The user shuts a test socket with this part, turning it about 90° until it lies flat, where it must stay by itself. Sizes in mm; zero is the socket's centre on the board.

Its axis runs along y at x −11.5, z 9. Split bearings of 1.6 bore lie at y −5.3 to −3.9 and 3.9 to 4.8. A groove of 2.6 diameter, 1.6 wide, at y 5.6 can locate it endways. Between the bearings it must push a slide's nose up to 0.6 towards +x, until the nose's face stands at x −9.8, z 9.2; the slide pushes back with up to 23 N.

Beyond y −5.3 the body offers a ledge at z 8.3. The handle leaves there towards −x, over the case, whose face is at z 8 and whose side is at x −19.1. A plastic knob, x −21.7 to −29.5, will be moulded on its end. Hand force: 5 N at most. 100,000 a year.

Handle, axle and crank can all be one bent wire, with nothing to join. I take hard-drawn 304 stainless, 1.4 mm thick, which lies on the ledge and clears the case by 0.3 mm.

The crank has 1 mm of throw. Lying flat, it points 10° past dead centre, so the slide's push holds the handle down. Turned up by 93°, it has drawn back 0.86 mm, more than the slide's 0.6 mm.

The knob's middle is 14.1 mm from the axis, so 23 N on the slide needs at most 23 × 1 / 14.1 = 1.6 N before friction. Between bearings about 9 mm apart, the wire sees 23 × 9 / 4 / 0.27 = 190 MPa, which is low for hard wire.

All bends have one radius, 1.5 mm on the centre line. The far end is headed to a collar 2.2 mm across and 1.2 mm long, with 0.2 mm of float each way. A thinner head at the other end anchors the knob.

The part in CadQuery (millimetres):

```python
"""Lever. Drawn down, with its crank past dead centre, where the slide's push holds it."""

from math import cos, radians, sin, tan
import cadquery as cq

SPLIT_Z = 9
PIVOT_X = -11.5
LEVER_Y = -6.5
LEVER_D = 1.4
THROW, PAST_CENTRE, JOGGLE, BEND_R = 1, 10, 25, 1.5  # crank
CRANK_PIN = 2.4
COLLAR_Y, COLLAR_L = 5.6, 1.2  # a head on the far journal locates the lever
KNOB_X = -21.7
KNOB_GRIP, HEAD_D, HEAD_H = 5.5, 2.2, 0.6  # the knob is moulded over the lever's head
CRANK_X = PIVOT_X + THROW * cos(radians(PAST_CENTRE))
CRANK_Z = SPLIT_Z + THROW * sin(radians(PAST_CENTRE))


def lever_line():
    """Corners of the lever's centre line, from the knob to the far journal."""
    foot = CRANK_PIN / 2 + THROW / tan(radians(JOGGLE))
    return [(KNOB_X - KNOB_GRIP, LEVER_Y, SPLIT_Z), (PIVOT_X, LEVER_Y, SPLIT_Z), (PIVOT_X, -foot, SPLIT_Z),
            (CRANK_X, -CRANK_PIN / 2, CRANK_Z), (CRANK_X, CRANK_PIN / 2, CRANK_Z),
            (PIVOT_X, foot, SPLIT_Z), (PIVOT_X, COLLAR_Y + COLLAR_L / 2, SPLIT_Z)]


line = lever_line()
path = cq.Wire.makePolygon(line).fillet(BEND_R)
head = cq.Workplane("YZ", origin=line[0]).circle(HEAD_D / 2).extrude(HEAD_H)
collar = cq.Workplane("XZ", origin=line[-1]).circle(HEAD_D / 2).extrude(COLLAR_L)
lever = (
    cq.Workplane("YZ", origin=line[0])
    .circle(LEVER_D / 2)
    .sweep(path, transition="transformed")
    .union(head)
    .union(collar)
)

result = lever
```
